The front axle of our 85 kg robot rocks 5° each way about a lengthwise pin. Design that pin; we build 100 robots a year.

It sits fast in the middle of the axle beam, a 30 mm square steel tube with 2 mm walls and a 24 mm hole right through. Measured from the beam's rear face, it runs in two flanged bronze bushes of 20 H7 bore, whose outer flange faces lie at 21 and 85 mm. Behind the second comes a hardened washer, 13 × 35 × 5, and an M12 lock nut. The nut must be tight and the axle must still rock freely.

When a tyre hits a kerb the pin is pulled with 2.4 kN and bent with 60 N m. It works outdoors, in road dirt.

The pin has to stay fast in a thin tube for life, so it is welded in. That rules out a hardening steel; S355 welds without preheating.

It is turned from bar, 141 mm long. The 23.9 mm shank fills the beam's hole and stands 4 mm out in front to give the weld a root. It ends in a shoulder 20.9 mm behind the beam.

The journal is 19.97 mm in diameter and 64.2 mm long, against 64 mm over the bush flanges. The washer clamps on the journal's end, so the nut can be tight while the axle keeps 0.2 mm of float.

The kerb blow bends the journal with 60,000 / 782 = 77 MPa. That is far below yield. The pull acts on the 9.4 mm thread relief: 2,400 / 69 = 35 MPa. The tight nut loads the relief more. At 30 N m it clamps with about 30,000 / (0.2 × 12) = 12,500 N, which is 12,500 / 69 = 181 MPa. Together they make 216 MPa, against a yield of 345 MPa for S355 bar of this thickness, and that leaves room for the twist of tightening. The 80 N m that is usual for an M12 nut on an 8.8 screw would give about 480 MPa and stretch the pin, so the nut is tightened to 30 N m and no more.

The model, in FreeCAD:

```python
"""Rocker pin. Welded through the middle of the front axle, which rocks on it.
z runs to the rear from the pin's front end; the beam's rear face is at z = 34.
The constants' x also runs to the rear, but from midway between the axles."""

import FreeCAD as App
import Part
from FreeCAD import Vector

AXLE_X = 295
BUSH_PLAY = 0.1
ROCKER_BUSH, ROCKER_SHANK, ROCKER_HOUSING = (20, 24, 28, 2, 20), 24, (32, -257, -197)  # housing: diameter, from and to along x
BEAM = 30


def turned(profile):
    """A profile of (diameter, z), revolved about z."""
    points = [Vector(d / 2, 0, z) for d, z in profile]
    face = Part.Face(Part.makePolygon(points + points[:1]))
    return face.revolve(Vector(0, 0, 0), Vector(0, 0, 1), 360)


end_thread = lambda d, z, length: [(d - 2.6, z), (d - 2.6, z + 3), (d, z + 4.3), (d, z + length - 1.2), (d - 2.4, z + length)]  # with its relief and lead-in
ROCKER_START_X, ROCKER_NUT_X = -AXLE_X - BEAM / 2 - 4, ROCKER_HOUSING[2] + ROCKER_BUSH[3] + BUSH_PLAY
seat, z, top = ROCKER_BUSH[0] - 0.03, ROCKER_HOUSING[1] - ROCKER_BUSH[3] - BUSH_PLAY - ROCKER_START_X, ROCKER_NUT_X - ROCKER_START_X
ROCKER_PIN = [(0, 0), (ROCKER_SHANK - 1.1, 0), (ROCKER_SHANK - 0.1, 0.5), (ROCKER_SHANK - 0.1, z), (seat + 1, z), (seat, z + 0.5),
              (seat, top - 0.5), (seat - 1, top), *end_thread(12, top, 22), (0, top + 22)]

result = turned(ROCKER_PIN)
Part.show(result)
```
